Two toothed belts run along a robot's wrist, one on each cheek, between fixed pulleys. Each is tightened by a ball bearing that presses on its back. Design the piece that carries the bearing and lets a mechanic set the tension.

Datum: the cheek's flat face, which has one M5 thread. The bearing is 17 × 35 × 10 mm, and the belt's middle runs 7.5 mm above the face. Each millimetre that the bearing's centre moves across the belt changes the belt's path by nearly 0.5 mm. Belt tolerance and stretch call for about 1.5 mm either way. A cover lies about 18 mm above the face. The belt pulls with about 70 N, which puts some 35 N on the bearing.

Access is from the cover side only. With two in each robot, we need 2,000 a year.

With one thread and access from one side, an eccentric bush does the job: loosen the screw, turn the bush, tighten again. A slotted slide would need a guide and more room.

The bush is turned from C45 bar. The screw's 5.5 mm hole is 4 mm off centre, so half a turn swings the bearing from 4 mm on one side to 4 mm on the other. That covers the 1.5 mm of belt each way. More throw isn't available: 1.75 mm of wall is left beside the hole.

A collar 20 mm across and 2.5 mm thick lifts the bearing off the cheek, which centres it on the belt at 7.5 mm. It touches only the inner ring. The seat is ground for a light press fit. The bush is 13 mm high, so the low screw head stays under the cover.

Opposite the screw, a 3 mm hole takes a pin spanner that holds the tension while the screw is tightened.

The part in CadQuery (millimetres):

```python
"""Idler eccentric."""

import math
import cadquery as cq

CLEARANCE = {3: 3.4, 4: 4.5, 5: 5.5, 6: 6.6, 8: 9, 10: 11, 12: 13.5, 16: 18}
BEARINGS = {"6000": (10, 26, 8), "6001": (12, 28, 8), "6003": (17, 35, 10), "6205": (25, 52, 15), "6805": (25, 37, 7), "6810": (50, 65, 7), "6813": (65, 85, 10)}  # all with two rubber seals
LEAD_IN = 0.5
DRILL_POINT = 140
TIGHT = 0.01
IDLER_THROW = 4
IDLER_BUSH = [(20, 2.5), (BEARINGS["6003"][0] + TIGHT, 13)]
IDLER_SPANNER_HOLE = (3, 5)


def drill(at, d, depth, angle=DRILL_POINT):
    tip = d / 2 / math.tan(math.radians(angle / 2))
    return (
        cq.Workplane("XZ", origin=at)
        .polyline([(0, 1), (d / 2, 1), (d / 2, -depth), (0, -depth - tip)])
        .close()
        .revolve(360, (0, 0, 0), (0, 1, 0))
    )


(flange_d, flange_top), (seat_d, top) = IDLER_BUSH

bush = (
    cq.Workplane("XY")
    .circle(flange_d / 2)
    .extrude(flange_top)
    .edges("%CIRCLE")
    .chamfer(LEAD_IN)
    .faces(">Z")
    .workplane()
    .circle(seat_d / 2)
    .extrude(top - flange_top)
    .faces(">Z")
    .edges()
    .chamfer(LEAD_IN)
    .faces(">Z")
    .workplane(origin=(0, 0, top))
    .pushPoints([(IDLER_THROW, 0)])
    .hole(CLEARANCE[5])
    .cut(drill((-IDLER_THROW, 0, top), *IDLER_SPANNER_HOLE))
)

result = bush
```
